Needed: the body of a servo, z = 5 to 16 between two covers, 23 x 12 mm, R0.9. Datum: centre of the servo's base. Axes lie at y = 0.

- Cover rebates, 0.72 mm deep: below, 22.12 x 11.12 mm; above, crossed rectangles 17.32 x 11.12 and 22.12 x 6.32.
- Screws: 1.0 mm, at (±10.1, ±4.6).
- Motor, x = 6.2: 10 mm round, 8 across flats facing x, 12 long, top z = 14.4, nose 3.9 x 0.8.
- Potentiometer, x = -5.5: 9.2 x 3.5 mm, same top, key 1.2 x 0.35 at -x, 1.2 mm shaft upward.
- Fixed gear pin, x = 0.5: 1.0 mm, foot z = 13.0, side load 11 N.
- Gear undersides: 15.5 on the pin (radius 4.78), 16.7 on the shaft.
- Board: 9.8 x 0.8 mm, x = -10.4 to 1.8, underside 5.0, notched R1.25 round two screws, R0.72 at (2.15, ±5).
- Lead: 3.6 mm wide, at -x below z = 5.

Damp, dusty; 200,000 yearly.

One deck has to set three gear axes, so all three bores are in the same moulding. It is PA6, open above and below, with the 0.9 mm deck between z = 14.4 and 15.3 and no side cores.

The shaft and motor nose get 0.04 mm of play, held by ground core pins. The gear pin presses on three crushable ribs in a seat 2.4 mm long. A boss below the deck, in the gap between potentiometer and motor, gives it that depth.

A partition and two ribs bear on the motor's flats and take its torque. The potentiometer is gripped by an arc and side ribs, held by its key against turning, and caught by 0.2 mm barbs.

Raised thrust bosses set the two gears' heights with 0.07 mm of end play. The taller one is cut back round the lower gear.

Ledges and tapered sides centre the board and nip its edges until the cover is on. Lips at both seams keep dust out; the lower one opens over the lead.

The model, in CadQuery:

```python
"""Middle case."""

import math
import cadquery as cq

LENGTH, WIDTH = 23.0, 12.0
WALL = 0.9
DRAFT = 0.5
PLAY = 0.12  # across a slip fit; more than the 0.1 that a moulding strays
RUN_PLAY = 0.04  # across the bores that set the gears' centres; ground core pins, sized on the first shots, hold these to 0.01
GRIP, GRIP_ANGLE = 0.1, 40  # across a press fit on ribs, which crush, and a rib's width in a small hole
CORNER_R = 0.9
EDGE_R = 0.25
LOWER_SEAM = 5.0
UPPER_SEAM = 16.0
LIP_W, LIP_H = 0.4, 0.6  # dust lips at both seams
RIB_T = 0.6
ROOM_L, ROOM_W = LENGTH - 2 * WALL, WIDTH - 2 * WALL
DECK_TOP = 15.3  # sunk under the seam, to make room for wide gears
DECK_UNDER = DECK_TOP - WALL
SCREW_X, SCREW_Y, COLUMN_R = 10.1, 4.6, 1.05
SCREW_CLEAR_D = 1.1
SCREW_WAIST = (LOWER_SEAM + UPPER_SEAM) / 2  # where the holes through the middle case are narrowest
HEAD_PAD_R = 1.5
STAGE_1 = (0.3, 7, 31, 20, 0.6, 1.47, 4.78)
STAGE_4 = (0.4, 7, 23, 25, 0.25, 1.87, 4.87)


def centres(stage):
    return stage[0] * (stage[1] + stage[2]) / 2


OUTPUT_X = -5.5
PIN_X = OUTPUT_X + centres(STAGE_4)
MOTOR_X = PIN_X + centres(STAGE_1)
END_PLAY = 0.07  # at each of a stack's three thrust faces
FIRST_Z = 15.5
SECOND_Z = 16.7
LEAD_IN = 0.15
PIN_D = 1.0
PIN_Z = 13.0
PIN_BOSS_D, SHAFT_BOSS_D, GEAR_GAP = 2.6, 3.2, 0.2
MOTOR_D = 10.0
MOTOR_FLATS = 8.0
MOTOR_NOSE_D = 3.9
MOTOR_RIB_Y, RIB_W = 1.8, 0.9
POT_D, POT_H, POT_SEAT_H, SEAT_ANGLE = 9.2, 3.5, 2.8, 45
BARB, BARB_LAND, BARB_RAMP = 0.2, 0.3, 1.4
POT_KEY_W, POT_KEY_H = 1.2, 0.35
POT_SHAFT_D = 1.2
BOARD_W = 9.8
BOARD_T = 0.8
BOARD_Z = LOWER_SEAM
BOARD_TOP = BOARD_Z + BOARD_T
BOARD_STOP_X, BOARD_STOP_Y, BOARD_STOP_R, BOARD_NIP = 2.15, 5.0, 0.6, 0.04
LEDGE_X = -8.1
LEDGE_Y = 4.3
NOTCH_W = 3.8
SCREW_PLACES = [(i * SCREW_X, j * SCREW_Y) for i in (-1, 1) for j in (-1, 1)]


def level(z, x=0.0):
    return cq.Workplane("XY", origin=(x, 0, z))


def polar(r, degrees):
    return r * math.cos(math.radians(degrees)), r * math.sin(math.radians(degrees))


def lean(height):
    """How far a drafted face leans over this height."""
    return height * math.tan(math.radians(DRAFT))


def drafted(outline, z0, z1):
    """An outline drawn from z0 to z1, narrowing by the draft, with its edges rounded at z1."""
    wide = outline.outerWire()
    narrow = wide.offset2D(-lean(abs(z1 - z0)), "intersection")[0]
    body = cq.Solid.makeLoft([wide.translate(cq.Vector(0, 0, z0)), narrow.translate(cq.Vector(0, 0, z1))], True)
    return cq.Workplane(obj=body).faces(">Z" if z1 > z0 else "<Z").edges().fillet(EDGE_R)


def gear_sizes(stage, pinion):
    """Module, teeth, shift and tip radius of a stage's pinion or wheel."""
    module, small, large, _, shift, small_tip, large_tip = stage
    return (module, small, shift, small_tip) if pinion else (module, large, -shift, large_tip)


def rounded_rectangle(length, width, r):
    return cq.Sketch().rect(length, width).vertices().fillet(r).reset()


def sector(r0, r1, start, end, height):
    middle = (start + end) / 2
    return (
        cq.Workplane("XY")
        .moveTo(*polar(r0, start))
        .lineTo(*polar(r1, start))
        .threePointArc(polar(r1, middle), polar(r1, end))
        .lineTo(*polar(r0, end))
        .threePointArc(polar(r0, middle), polar(r0, start))
        .close()
        .extrude(height)
    )


def room_outline():
    """The room inside the case walls, less a screw column in each corner."""
    side = 2 * (COLUMN_R + WALL)
    column = rounded_rectangle(side, side, COLUMN_R)
    return (
        cq.Sketch()
        .rect(ROOM_L, ROOM_W)
        .push([(x + math.copysign(WALL, x), y + math.copysign(WALL, y)) for x, y in SCREW_PLACES])
        .each(lambda place: column.moved(place), mode="s")
        .reset()
    )


def motor_outline(play=0.0):
    return cq.Sketch().circle((MOTOR_D + play) / 2).rect(MOTOR_FLATS + play, 2 * MOTOR_D, mode="i")


def gripping_hole(d, height):
    """A close hole with three ribs that grip a shaft of diameter d; one rib lies on +x. Side loads bear on the wall between the ribs."""
    hole = cq.Workplane("XY").circle((d + RUN_PLAY / 2) / 2).extrude(height)
    for angle in (0, 120, 240):
        hole = hole.cut(sector((d - GRIP) / 2, d, angle - GRIP_ANGLE / 2, angle + GRIP_ANGLE / 2, height))
    return hole


def mouth(x, y, z, d, way, size=LEAD_IN):
    """The cone that chamfers a hole of diameter d, which runs from z upward (way 1) or downward (-1)."""
    return cq.Solid.makeCone(d / 2 + size, d / 2 - size / 2, 1.5 * size, cq.Vector(x, y, z), cq.Vector(0, 0, way))


def upper_lips():
    """The four straight lips of the upper seam, on the inner edge of the walls between the screw columns."""
    return (
        level(UPPER_SEAM)
        .rect(2 * (SCREW_X - HEAD_PAD_R), ROOM_W + 2 * LIP_W)
        .extrude(LIP_H)
        .union(level(UPPER_SEAM).rect(ROOM_L + 2 * LIP_W, 2 * (SCREW_Y - HEAD_PAD_R)).extrude(LIP_H))
        .faces(">Z")
        .edges()
        .chamfer(LEAD_IN)
    )


lip_z = LOWER_SEAM - LIP_H
depth = DECK_UNDER - lip_z
pocket_play = PLAY + 2 * lean(depth)
partition_x = MOTOR_X - (MOTOR_FLATS + pocket_play + WALL) / 2
seat_z = DECK_UNDER - POT_SEAT_H
rooms = (
    room_outline()
    .push([(partition_x, 0)])
    .rect(WALL, WIDTH, mode="s")
    .reset()
    .push([(LENGTH / 2, -MOTOR_RIB_Y), (LENGTH / 2, MOTOR_RIB_Y)])
    .rect(LENGTH - 2 * MOTOR_X - MOTOR_FLATS, RIB_W, mode="s")
    .reset()
    .push([(-LENGTH / 2, -WIDTH / 2), (-LENGTH / 2, WIDTH / 2)])
    .rect(LENGTH + 2 * LEDGE_X, WIDTH - 2 * LEDGE_Y, mode="s")
    .reset()
)

# Seat of the board: the partition and two ledges stop it, and their tapered ends centre it and nip its edges until the cover is on
grip_y, from_x = BOARD_W / 2 - BOARD_NIP, COLUMN_R - SCREW_X
mouth_y = ROOM_W / 2 - PLAY / 2
board_seat = (
    cq.Workplane("YZ", origin=(from_x, 0, 0))
    .polyline([(-mouth_y, lip_z), (mouth_y, lip_z), (grip_y, BOARD_Z), (grip_y, BOARD_TOP), (-grip_y, BOARD_TOP), (-grip_y, BOARD_Z)])
    .close()
    .extrude(partition_x + WALL - from_x)
)
for y in (-BOARD_STOP_Y, BOARD_STOP_Y):
    board_seat = board_seat.cut(level(BOARD_Z).moveTo(BOARD_STOP_X, y).circle(BOARD_STOP_R).extrude(BOARD_T))
    board_seat = board_seat.cut(
        cq.Workplane(obj=cq.Solid.makeCone(BOARD_STOP_R - LEAD_IN, BOARD_STOP_R, LIP_H, cq.Vector(BOARD_STOP_X, y, lip_z), cq.Vector(0, 0, 1)))
    )

case = level(LOWER_SEAM).placeSketch(rounded_rectangle(LENGTH, WIDTH, CORNER_R)).extrude(UPPER_SEAM - LOWER_SEAM, taper=DRAFT)

# Lip that enters the bottom cover, open over the lead
lip = (
    level(lip_z)
    .placeSketch(rounded_rectangle(ROOM_L + 2 * LIP_W, ROOM_W + 2 * LIP_W, CORNER_R - LIP_W))
    .extrude(LIP_H)
    .faces("<Z")
    .edges()
    .chamfer(LEAD_IN)
)
case = case.union(lip).cut(level(lip_z, -LENGTH / 2).rect(4 * WALL, NOTCH_W).extrude(LIP_H))

# Potentiometer room and motor room, either side of a partition
for room in rooms.faces().vals():
    case = case.cut(drafted(room, lip_z, DECK_UNDER))
case = case.cut(level(lip_z, MOTOR_X).placeSketch(motor_outline(pocket_play - 0.02)).extrude(depth, taper=DRAFT))

# Seat of the potentiometer: an arc, and two ribs that take its key
key_l = (LENGTH - WALL) / 2 + OUTPUT_X
seat = (
    level(seat_z, OUTPUT_X)
    .moveTo(-key_l / 2, 0)
    .rect(key_l, POT_KEY_W + 2 * RIB_T)
    .extrude(POT_SEAT_H)
    .union(sector(POT_D / 2 - GRIP, POT_D / 2 + WALL, -SEAT_ANGLE, SEAT_ANGLE, POT_SEAT_H).translate((OUTPUT_X, 0, seat_z)))
)
pot = (
    level(seat_z, OUTPUT_X)
    .circle((POT_D - GRIP) / 2)
    .extrude(POT_SEAT_H)
    .union(level(seat_z, OUTPUT_X - POT_D / 2).rect(2 * POT_KEY_H, POT_KEY_W).extrude(POT_SEAT_H))
)
case = case.union(seat).cut(pot).cut(cq.Workplane(obj=mouth(OUTPUT_X, 0, seat_z, POT_D - GRIP, 1, 0.25)))

# A rib on each side wall grips it, and ends in a barb under its rim
rib_y, barb_y, wall_y, rim_z = (POT_D - GRIP) / 2, POT_D / 2 - BARB, (WIDTH - WALL) / 2, DECK_UNDER - POT_H - PLAY
rib = [(wall_y, DECK_UNDER), (rib_y, DECK_UNDER), (rib_y, rim_z), (barb_y, rim_z - LEAD_IN), (barb_y, rim_z - LEAD_IN - BARB_LAND),
       (wall_y, rim_z - LEAD_IN - BARB_LAND - BARB_RAMP)]
for side in (-1, 1):
    case = case.union(
        cq.Workplane("YZ", origin=(OUTPUT_X, 0, 0)).polyline([(side * y, z) for y, z in rib]).close().extrude(RIB_T / 2, both=True)
    )

# Boss under the gear pin, between the seat and the partition
boss_l = partition_x - OUTPUT_X - (POT_D + WALL) / 2
case = case.union(level(PIN_Z - WALL, partition_x - boss_l / 2).rect(boss_l, PIN_BOSS_D).extrude(DECK_UNDER - PIN_Z + WALL))
case = case.cut(board_seat)

# Lips that enter the top cover, round the well over the gear deck
case = case.union(upper_lips())
case = case.cut(drafted(room_outline().faces().vals()[0], UPPER_SEAM + LIP_H, DECK_TOP))

# Thrust bosses of the two stacks; the taller one is relieved for the first gear
boss_h = SECOND_Z - END_PLAY - DECK_TOP
shaft_boss = (
    level(DECK_TOP, OUTPUT_X)
    .circle(SHAFT_BOSS_D / 2)
    .extrude(boss_h)
    .cut(level(DECK_TOP, PIN_X).circle(gear_sizes(STAGE_1, False)[3] + GEAR_GAP).extrude(boss_h))
)
case = case.union(shaft_boss)
case = case.union(level(DECK_TOP, PIN_X).circle(PIN_BOSS_D / 2).extrude(FIRST_Z - END_PLAY - DECK_TOP))

# Bores of shaft, pin, motor nose and screws
for x, d in ((OUTPUT_X, POT_SHAFT_D + RUN_PLAY), (MOTOR_X, MOTOR_NOSE_D + RUN_PLAY)):
    case = case.cut(level(DECK_UNDER, x).circle(d / 2).extrude(SECOND_Z - DECK_UNDER))
    case = case.cut(cq.Workplane(obj=mouth(x, 0, DECK_UNDER, d, 1, 0.3)))
case = case.cut(gripping_hole(PIN_D, FIRST_Z - PIN_Z).translate((PIN_X, 0, PIN_Z)))
case = case.cut(cq.Workplane(obj=mouth(PIN_X, 0, FIRST_Z - END_PLAY, PIN_D, -1)))
for z, way in ((lip_z, 1), (UPPER_SEAM, -1)):
    height = abs(SCREW_WAIST - z)
    for x, y in SCREW_PLACES:
        bore = cq.Solid.makeCone(SCREW_CLEAR_D / 2 + lean(height), SCREW_CLEAR_D / 2, height, cq.Vector(x, y, z), cq.Vector(0, 0, way))
        case = case.cut(cq.Workplane(obj=bore))

result = case
```
